The rod of a 50 mm bore air cylinder links the piston to a clamp arm's fork. Datum is the piston's front face, rearward positive.

- Piston: aluminium, 18.5 long; bore 20 mm to +6, then 16 mm. Its hub can be punched inward over 3 mm at either face. A 13 x 1.5 O-ring must seal this joint.
- Cushion: a lip seal for a 16 mm shaft at +22 must close over the last 10 mm of return. Its pocket ends at +35.5.
- Fork piece: seats at -189 on a 20 mm socket, then M16 x 1.5 to -207.5. Fitters must hold the rod with a 17 mm spanner.
- A bronze bush, 20 mm bore, guides the rod. A lip seal, a one-way lip ring and a bronze scraper also run on it.

Push 1,963 N, pull 1,649 N. Side load at -228.5: 349 N extended, 183 mm ahead of the bush; 708 N retracted. Weld spatter. 4,000 yearly.

Bending decides the strength. The moment at the bush, 349 × 183 = 64 N m, gives 81 MPa in a 20 mm rod; retracted, 708 × 39.5 gives 108 MPa in the 13.8 mm neck. C45 bears both. The rod is turned from bright bar, ground and hard chromed so that seal and scraper run on a hard surface.

At +6 it steps from 20 to 16 mm, and the piston pushes on that shoulder. Two grooves, 3 mm wide and 0.8 mm deep, lie under the piston's faces to take the punched metal. Between them a groove of 13.5 mm root squeezes the O-ring by about a sixth.

The 16 mm tail runs on to +33.5 as the cushion's plunger. Its last 3 mm taper to 14.4 mm, so it enters the lip without cutting it.

In front, an undercut lets the M16 thread end short of the shoulder and the fork piece seat squarely. Two flats 17 mm apart take the spanner.

The model, in CadQuery:

```python
"""Piston rod, along X. The brief's datum, the piston's front face, lies at x = PISTON_X = 131.5; rearward is positive in both."""

import cadquery as cq

STROKE = 100
ROD_D = 20
STROKE_SPARE = 0.5  # the middle of the stroke's tolerance, +1/0
TUBE_FRONT = 22
HEAD_SHOULDER = 159
SPIGOT_L = 9
ROD_PLAY = 0.08  # half of it is taken up by the chrome
ROD_TIP, ROD_SHOULDER, ROD_TAIL = -76, -57.5, 165
ROD_THREAD = 16
ROD_NECK_D = 13.8
ROD_NECK_W = 2.5
ROD_FLATS, ROD_FLATS_X, ROD_FLATS_L = 17, -51, 14
TAIL_D, TAIL_STEP, NOSE_TAPER_L, NOSE_TIP_D = 16, 6, 3, 14.4  # the step is the piston's shoulder, and lies inside it
SWAGE_DEPTH = 0.8
SWAGE_W = 3
ROD_GASKET_ROOT_D = 13.5
ROD_GASKET_X = 9.5
ROD_GASKET_GROOVE_W = 2
PISTON_X = TUBE_FRONT + SPIGOT_L + STROKE + STROKE_SPARE
HEAD_FACE = HEAD_SHOULDER - SPIGOT_L


def about_x(stations):
    """The half section through stations (x, diameter), to be revolved about X."""
    return cq.Workplane("XY").polyline([(x, d / 2) for x, d in stations]).close()


def groove(start, width, land_d, root_d):
    return [(start, land_d), (start, root_d), (start + width, root_d), (start + width, land_d)]


ROD_GROOVES = [(PISTON_X, SWAGE_W, ROD_D - ROD_PLAY, ROD_D - 2 * SWAGE_DEPTH),
               (PISTON_X + ROD_GASKET_X, ROD_GASKET_GROOVE_W, TAIL_D - ROD_PLAY, ROD_GASKET_ROOT_D),
               (HEAD_FACE - SWAGE_W, SWAGE_W, TAIL_D - ROD_PLAY, TAIL_D - 2 * SWAGE_DEPTH)]
STEP_X = PISTON_X + TAIL_STEP

d, tail, neck = ROD_D - ROD_PLAY, TAIL_D - ROD_PLAY, ROD_SHOULDER - ROD_NECK_W
rod = about_x([(ROD_TIP, 0), (ROD_TIP, ROD_THREAD - 2.2), (ROD_TIP + 1.1, ROD_THREAD), (neck, ROD_THREAD), (neck, ROD_NECK_D), (ROD_SHOULDER, ROD_NECK_D),
               (ROD_SHOULDER, ROD_D - 1.4), (ROD_SHOULDER + 2, d), *groove(*ROD_GROOVES[0]), (STEP_X - 0.3, d), (STEP_X, d - 0.6), (STEP_X, tail),
               *groove(*ROD_GROOVES[1]), *groove(*ROD_GROOVES[2]), (ROD_TAIL - NOSE_TAPER_L, tail), (ROD_TAIL, NOSE_TIP_D), (ROD_TAIL, 0)]
              ).revolve(360, (0, 0, 0), (1, 0, 0))

flats = (
    cq.Workplane("YZ", origin=(ROD_FLATS_X, 0, 0))
    .pushPoints([(side * (ROD_FLATS + 3) / 2, 0) for side in (-1, 1)])
    .rect(3, ROD_D)
    .extrude(ROD_FLATS_L)
)

result = rod.cut(flats)
```
